Near the elbow, a robot's forearm is open between its two side plates, and fingers could reach the chains inside. The part closes that gap along one edge. The plates are 3 mm thick, with inner faces 86 mm apart. Each has two 3.4 mm holes for M3 screws put in from outside, 44 and 96 mm from the elbow axis and 8.5 mm in from the edge. One chain runs with its link plates only 3.3 mm inside a plate and the ends of its pins 2.55 mm. The chains stay at least 8 mm below the edge, and their pins 10.5 mm. No load beyond a touch. One a year, indoors.

The screws come from outside and nobody can hold a nut in there, so the cover has to carry its own threads. I fold a channel from 1 mm 5052 sheet, 85.6 mm wide over its sides to fit between the plates, and put clinch nuts in the sides. The full 86 mm would leave no room for the paint; the screws draw the sides out to the plates.

The chain sets the thickness. Sheet and nut together reach 1 + 1.5 = 2.5 mm in from the plate, and the chain's link plates pass at 3.3 mm. With 2 mm sheet the nut would rub. The screws mustn't be longer than 6 mm: through the 3 mm plate their tips reach 3 mm in, which leaves 0.3 mm to the link plates.

The pins set the height of the screws. Their ends pass at 2.55 mm, only 0.05 mm from the nuts, and the chain has more side play than that. With holes 8.5 mm from the edge, the 6.3 mm nuts would reach 8.5 + 3.15 = 11.65 mm below it, and the pins begin at 10.5 mm, so they could catch. I put the cover's holes 6.5 mm from the edge. The nuts then end at 9.65 mm, 0.85 mm clear of the pins. I ask the plates' designer to move the two holes in each plate from 8.5 to 6.5 mm as well; the cover doesn't fit plates drilled at 8.5 mm. The chain's joining link goes in with its clip away from the plate.

The sides are 15 mm deep, enough for 4.2 mm nut holes 6.5 mm from the outer face. The length is 72 mm: the 52 mm screw pitch plus 10 mm at each end. The face lies flush with the plates' edges. The blank is laser-cut, folded twice and painted.

CAD program (build123d, mm):

```python
"""Forearm cover."""

from build123d import *

FORE_IN = 43
COVER_T, COVER_DEEP, COVER_SCREW, COVER_END = 1, 15, 6.5, 10  # the screws' height keeps the nuts clear of the chain's pins
COVER_PLAY = 0.2  # on each side, for the paint
FORE_COVER = (44, 52)
CLINCH_HOLE = {3: 4.2, 4: 5.4}
X = Vector(1, 0, 0)
Z = Vector(0, 0, 1)
DOWN = (Align.CENTER, Align.CENTER, Align.MAX)


def at(point, way):
    """A place whose z points along way."""
    return Plane(origin=tuple(point), z_dir=tuple(way)).location


def drilled(d, depth, places):
    """Holes from faces whose outward normal is each place's z."""
    with Locations(*places):
        Cylinder(d / 2, depth, align=DOWN, mode=Mode.SUBTRACT)


def folded(plane, points, t):
    """Section of bent sheet with an inside radius of one thickness: one face runs through the points, the metal lies to its left."""
    face = [Vector(p) for p in points]
    ways = [(b - a).normalized() for a, b in zip(face, face[1:])]
    left = [Z.cross(w) for w in ways]
    across = [left[0], *((a + b) / (1 + a.dot(b)) for a, b in zip(left, left[1:])), left[-1]]
    back = [p + n * t for p, n in zip(face, across)]
    inward = [a.cross(b).Z > 0 for a, b in zip(ways, ways[1:])]
    with BuildSketch(plane) as section:
        Polygon(*face, *back[::-1], align=None)
        for a, b, turns_in in zip(face[1:], back[1:], inward):
            for corner, radius in zip((a, b) if turns_in else (b, a), (2 * t, t)):
                fillet(section.vertices().sort_by_distance(corner)[0], radius)
    return section.sketch


def cover_screws(place, cover):
    return [(place * Pos(cover[0] + k * cover[1], -COVER_SCREW)).position for k in (0, 1)]


half = FORE_IN - COVER_PLAY
cover = FORE_COVER

first, pitch = cover
with BuildPart() as channel:
    extrude(folded(Plane.YZ.offset(first - COVER_END), [(-COVER_DEEP, -half), (0, -half), (0, half), (-COVER_DEEP, half)], COVER_T), pitch + 2 * COVER_END, dir=X)
    drilled(CLINCH_HOLE[3], COVER_T, [at(p + Z * way * half, Z * way) for p in cover_screws(Pos(), cover) for way in (-1, 1)])

result = channel.part
```
